The tail of a foam-covered bicycle seat is held by one M6 screw on each side. The screw's head must not sink into the foam, and the joint must stay tight.

Going inward from the outside, the screw passes about 21 mm of soft foam with an 11.6 mm hole through it, then the seat's steel pan with a 6.6 mm hole, then a steel bracket and a nut. The pan's outer face is the datum. The screw has a button head of 10.5 mm.

Design the piece that goes in the foam. Allow for 8 kN of pull in the screw. It shows on the seat's flank, beside chromed tubes, and gets wet. Two go on each bicycle, which makes 40,000 a year.

The screw has to clamp on metal, so a rigid sleeve carries its pull through the foam to the pan. It is 12 mm outside with a 6.6 mm bore, which leaves 79 mm² of steel: 8 kN gives about 100 MPa. In its 11.6 mm hole it sits snugly and doesn't rattle.

A flange of 20 mm diameter, 2.5 mm thick, spreads over the foam and carries the screw's head. The sleeve is 20 mm long under the flange, about 1 mm less than the foam, so the flange presses lightly on the skin and closes the hole's edge.

The shape is a headed tube without undercuts, which cold heading makes quickly from C10C wire: the flange is upset, the bore is sunk from both ends and the web between is pierced. It is tumbled and then chromed, to match the tubes beside it and resist rain.

The part in FreeCAD (millimetres):

```python
"""Seat bush."""

import FreeCAD as App
import Part
from FreeCAD import Vector

SIDE_HOLE = 6.6
BUSH_D = 12
BUSH_L = 20
BUSH_FLANGE = (20, 2.5)

flange, rim = BUSH_FLANGE

body = Part.makeCylinder(BUSH_D / 2, BUSH_L)
collar = Part.makeCylinder(flange / 2, rim, Vector(0, 0, BUSH_L))
bore = Part.makeCylinder(SIDE_HOLE / 2, BUSH_L + rim)

result = body.fuse(collar).cut(bore).removeSplitter()
Part.show(result)
```
